To finish the underside of a massage chair's chest cushion, the bare plywood is covered before the outer cover is pulled over. The board measures 300 x 212 mm, with corners of about 60 mm radius, and its lower edge is rounded to 6 mm. Taking the board's centre as datum, four 8 mm screw holes form a rectangle, 100 mm across and 80 mm lengthways, whose centre lies 5 mm towards the upper end. Washers of 17 mm clamp against the board there. The outer cover wraps 19 mm in from the board's edge, and its staples run 11 mm in. There is no load apart from the washers. 3,000 are needed each year.

The piece only has to hide wood and stay flat, so it is 0.5 mm cloth, cut in one stroke on a steel-rule die, holes included.

Its outline follows the board's, 6.2 mm inside the edge, which makes it about 288 x 200 mm. That ends it just where the flat begins: it does not climb the rounded edge and show as a ridge under the cover. The cover then laps 13 mm over it. The staple line falls about 5 mm inside the cloth's edge, so one row of staples holds both layers, and glue only has to keep the cloth flat until then.

The four 8 mm holes match those in the board, so no loose threads are drawn in by the screws. The 17 mm washers cover them fully. As the hole pattern is 5 mm off centre, the cloth has a right way round.

The model, in CadQuery:

```python
"""Chest backing.

The origin is on the centre line at the cushion's lower end, 151 mm from the board's centre.
The upper end lies towards -x; z runs from the outside of the 0.8 mm cover towards the board.
"""

from math import cos, radians, sin
import cadquery as cq

STRAP_HOLES = 100
CHEST_STRAPS = (-40, 40)
CHEST_TOE = 156
CHEST = ((500, 6), (61, 84), (175, 0), (61, 84))
CHEST_EDGE = (55, 42, 10, 7, 34)
CLOTH = 0.8
BACKING = 0.5
TEE_HOLE = 8
SIDES = (-1, 1)  # either side of the centre line
holes = [(x - CHEST_TOE, side * STRAP_HOLES / 2) for x in CHEST_STRAPS for side in SIDES]

inset = CHEST_EDGE[3]
bow_r, bow = CHEST[0][0] - inset, radians(CHEST[0][1])
corner_r = CHEST[1][0] - inset
length = CHEST[2][0]

# the bowed toe end runs into the rounded corners; the other end is its mirror image
toe_x, toe_y = -inset - bow_r * (1 - cos(bow)), bow_r * sin(bow)
corner_x, corner_y = toe_x - corner_r * cos(bow), toe_y - corner_r * sin(bow)
side_y = corner_y + corner_r
middle = (bow + radians(90)) / 2
mid_x, mid_y = corner_x + corner_r * cos(middle), corner_y + corner_r * sin(middle)


def far(x):
    """The same x at the other end of the pad."""
    return 2 * corner_x - length - x


result = (
    cq.Workplane("XY", origin=(0, 0, CLOTH))
    .moveTo(toe_x, -toe_y)
    .threePointArc((-inset, 0), (toe_x, toe_y))
    .threePointArc((mid_x, mid_y), (corner_x, side_y))
    .lineTo(far(corner_x), side_y)
    .threePointArc((far(mid_x), mid_y), (far(toe_x), toe_y))
    .threePointArc((far(-inset), 0), (far(toe_x), -toe_y))
    .threePointArc((far(mid_x), -mid_y), (far(corner_x), -side_y))
    .lineTo(corner_x, -side_y)
    .threePointArc((mid_x, -mid_y), (toe_x, -toe_y))
    .close()
    .extrude(BACKING)
    .faces(">Z")
    .workplane(origin=(0, 0, 0))
    .pushPoints(holes)
    .hole(TEE_HOLE)
)
```
